Two wheels drive a 440 g floor robot; this is the wheel body that carries a separate soft tyre. Distances are taken inboard from the end of the axle.

- Axle: 2 mm steel, knurled at its end.
- Tyre: 28 mm outside, 22.2 mm inside when relaxed, 6.4 mm wide. It must sit from 0.2 to 6.6 mm and must not creep outwards.
- The side of the axle's carrier is at 7.4 mm and doesn't turn with the wheel.
- Outboard, there are 3 mm of room beyond the axle's end.
- Each wheel bears about 1 N and passes up to 8 mN m. The tyre skids at that torque.
- The wheel must find its place on the axle without a gauge.
- Wet or dusty floors.
- 400,000 a year.

The loads are small, so this is a light PP moulding, which water doesn't trouble. The seat is 23 mm across, 0.8 mm larger than the relaxed tyre, so the tyre is stretched on and grips.

A flange 24.8 mm across on the outer side stops the tyre from creeping off. The inner edge is chamfered so that the tyre starts easily from that side.

The hub is 8 mm long. Its bore, 1.92 mm for the knurled 2 mm axle, is 7 mm deep and ends in a 1 mm floor. Pressing until the axle meets that floor sets the wheel 0.4 mm clear of the carrier. A 1.5 mm web near the outer face joins hub and rim. The inside is open towards the robot, which keeps the walls thin and lets the wheel draw straight, parted at the flange.

The part in CadQuery (millimetres):

```python
"""Drive wheel. z = 0 is the hub's inner face and z rises outboard; the axle's end, the brief's datum, is at z = 7."""

import cadquery as cq

SHAFT_SEAT = 1.92
CAP_T = 1
WHEEL_W = 8
WHEEL_RIM_R = 11.5


def turned(profile):
    """Revolves a profile of (r, z) corners about the upright axis."""
    return cq.Workplane("XZ").polyline(profile).close().revolve(360, (0, 0, 0), (0, 1, 0))


def bore(d, z0, z1, lead=0.3):
    """A straight seat or bearing with a lead-in at z0."""
    return turned([(0, z0), (d / 2 + lead, z0), (d / 2, z0 + lead), (d / 2, z1), (0, z1)])


r, w = WHEEL_RIM_R, WHEEL_W
hub = turned([(0, 0), (2.5, 0), (2.6, w - 1.8), (r - 1.4, w - 1.8), (r - 1.3, 0.6), (r - 0.4, 0.6), (r - 0.06, 1), (r, w - 1.2), (r + 0.9, w - 1.2), (r + 0.9, w - 0.3),
              (2.6, w - 0.3), (2.5, w), (0, w)])

result = hub.cut(bore(SHAFT_SEAT, 0, w - CAP_T))
```
